- Covers the place where a 7 mm power lead enters a motor frame; holds the lead against pull and keeps water out (IP65).
- Datum: the frame's flat top and the middle of the covered area; rearward is plus.
- Frame: the flat is 35 mm wide and ends 14.5 mm behind the middle. M3 threads are at (±12.2, -1.2), for M3 x 10 pan screws with about 4 mm of bite.
- Height: 12 mm at most. Another lead crosses above.
- Inside: a rubber bush 12 x 5.4 mm, 1 mm high, at (0, 8.9), where three cores go down; an earth screw 3.4 mm high at (11.8, 8.2).
- The lead leaves forward. It has a rubber grommet 9.4 mm wide and 5 mm long, and a crimped ring 8.6 mm across and 3 mm long.
- A 1 mm silicone gasket lies below and should be pressed to 0.8 mm.
- Yearly: 100,000.

The lead sets the height. Its axis lies 4.5 mm above the frame, its seats reach 8.9 mm, and a top of 2.1 mm over them gives 11 mm. The cover takes the flat's full 35 mm width and is 29 mm long.

Pull goes into the crimped ring, which sits between two ribs 1.2 mm thick with 0.1 mm of play each way. The ribs' openings are 7.1 mm, so the 8.6 mm ring can't pass. In front of it a seat 0.6 mm narrower than the grommet squeezes the rubber onto the lead.

The screws stand in side pockets with floors at 6 mm, which leaves 4 mm of thread. Under each, a collar stands on the frame and stops the gasket at 0.8 mm. The shoulders are bevelled.

Moulded PBT-GF30 with walls of about 1.8 mm suits all this. Every seat and hole is drafted to open downward, but for the lowest 3.5 mm of the seats' end faces, which stand upright and need 1° before the mould is cut. The pockets open upward, so no slides are needed.

CAD program (build123d, mm):

```python
"""Power cover."""

import math
from build123d import *

LEAD_D = 7
GASKET_GAP = 0.8
GASKET_WEB = 3.1
COVER_WIDE, COVER_TOP_WIDE, COVER_LONG, COVER_SHOULDER, COVER_HIGH, COVER_WALL = 35, 27.5, 29, 6, 11, 1.8
COVER_SCREW, POCKET_WIDE, LEAD_HIGH = (12.2, -1.2), 6.8, 4.5
GROMMET_WIDE, GROMMET_LONG, GROMMET_SQUEEZE, COLLAR_OUT = 9.4, 5, 0.3, 4.9
GROMMET_Y = -COVER_LONG / 2 + GASKET_WEB - 0.25
FERRULE_D, FERRULE_LONG, FERRULE_PLAY, COVER_RIB = 8.6, 3, 0.1, 1.2  # anchors the power lead between two ribs
FERRULE_Y = GROMMET_Y + GROMMET_LONG + COVER_RIB + FERRULE_PLAY
JACKET_Y = FERRULE_Y + FERRULE_LONG + FERRULE_PLAY + COVER_RIB
UP = (Align.CENTER, Align.CENTER, Align.MIN)
COVER_SCREWS = [(side * COVER_SCREW[0], COVER_SCREW[1]) for side in (1, -1)]


def cover_body(inset=0.0):
    """The power cover's outer body, or with an inset its room. Its y runs to the rear; z = 0 is the frame's top."""
    half, top, bevel = COVER_WIDE / 2 - inset, COVER_HIGH - inset, (COVER_WIDE - COVER_TOP_WIDE) / 2
    shoulder = COVER_SHOULDER - inset / 3
    slant = bevel * (top - shoulder) / (COVER_HIGH - COVER_SHOULDER)
    with BuildPart() as body:
        with BuildSketch(Plane.XY.offset(GASKET_GAP)):
            RectangleRounded(2 * half, COVER_LONG - 2 * inset, 1)
        extrude(amount=top - GASKET_GAP, taper=1.5)
        with BuildSketch(Plane.XZ):
            Polygon((-half, 0), (half, 0), (half, shoulder), (half - slant, top), (slant - half, top), (-half, shoulder), align=None)
        extrude(amount=COVER_LONG, both=True, mode=Mode.INTERSECT)
    return body.part


def arch(wide, y, splay=0.1, foot=0.0):
    """An arch round the power lead, across the cover at y."""
    with BuildSketch(Plane.XZ.offset(-y)) as opening:
        with BuildLine():
            Polyline((-wide / 2, LEAD_HIGH), (-wide / 2 - splay, foot), (wide / 2 + splay, foot), (wide / 2, LEAD_HIGH))
            CenterArc((0, LEAD_HIGH), wide / 2, 0, 180)
        make_face()
    return opening.sketch


def lead_doorway():
    with BuildPart() as doorway:
        extrude(arch(LEAD_D + 0.6, GROMMET_Y, splay=0.3), COVER_LONG, dir=(0, -1, 0))
    return doorway.part


def screw_pockets(wide, z):
    with BuildSketch(Plane.XY.offset(z)) as pockets:
        with Locations(*[(x + math.copysign(4, x), y) for x, y in COVER_SCREWS]):
            SlotCenterToCenter(8, wide)
    return pockets.sketch


def cradle_seat(wide, y, long):
    """A drafted seat in the cover's cradle, from y rearward."""
    with BuildPart() as seat:
        extrude(arch(wide, y), long, dir=(0, 1, 0))
        with BuildSketch():
            with Locations((0, y + long / 2)):
                Rectangle(2 * wide, long + 0.15)
        extrude(amount=COVER_HIGH, taper=1, mode=Mode.INTERSECT)
    return seat.part


with BuildPart() as cover:
    add(cover_body())
    fillet(cover.faces().sort_by(Axis.Z)[-1].edges(), 0.7)
    with BuildPart(mode=Mode.SUBTRACT):
        add(cover_body(COVER_WALL))
        # Walls round the screw pockets, the screw bosses and the cradle for grommet and ferrule
        extrude(screw_pockets(POCKET_WIDE + 3, COVER_SHOULDER - COVER_WALL), COVER_HIGH, taper=-1, mode=Mode.SUBTRACT)
        extrude(screw_pockets(POCKET_WIDE - 0.4, GASKET_GAP), COVER_SHOULDER, taper=-1, mode=Mode.SUBTRACT)
        with BuildSketch(Plane.XY.offset(GASKET_GAP)):
            with Locations((0, JACKET_Y)):
                Rectangle(GROMMET_WIDE + 2.4, COVER_LONG, align=(Align.CENTER, Align.MAX))
        extrude(amount=COVER_HIGH, taper=-1, mode=Mode.SUBTRACT)
    extrude(screw_pockets(POCKET_WIDE, COVER_SHOULDER), COVER_HIGH, taper=-1, mode=Mode.SUBTRACT)
    add(lead_doorway(), mode=Mode.SUBTRACT)
    extrude(arch(LEAD_D + 0.1, GROMMET_Y), JACKET_Y - GROMMET_Y + 1, dir=(0, 1, 0), mode=Mode.SUBTRACT)
    add(cradle_seat(GROMMET_WIDE - 2 * GROMMET_SQUEEZE, GROMMET_Y, GROMMET_LONG), mode=Mode.SUBTRACT)
    add(cradle_seat(FERRULE_D + 2 * FERRULE_PLAY, FERRULE_Y - FERRULE_PLAY, FERRULE_LONG + 2 * FERRULE_PLAY), mode=Mode.SUBTRACT)
    # Collars stand on the frame and set the gasket's squeeze
    with Locations(*COVER_SCREWS):
        Cylinder(COLLAR_OUT / 2, GASKET_GAP, align=UP)
        Cone(1.65, 1.58, COVER_SHOULDER, align=UP, mode=Mode.SUBTRACT)

result = cover.part
```
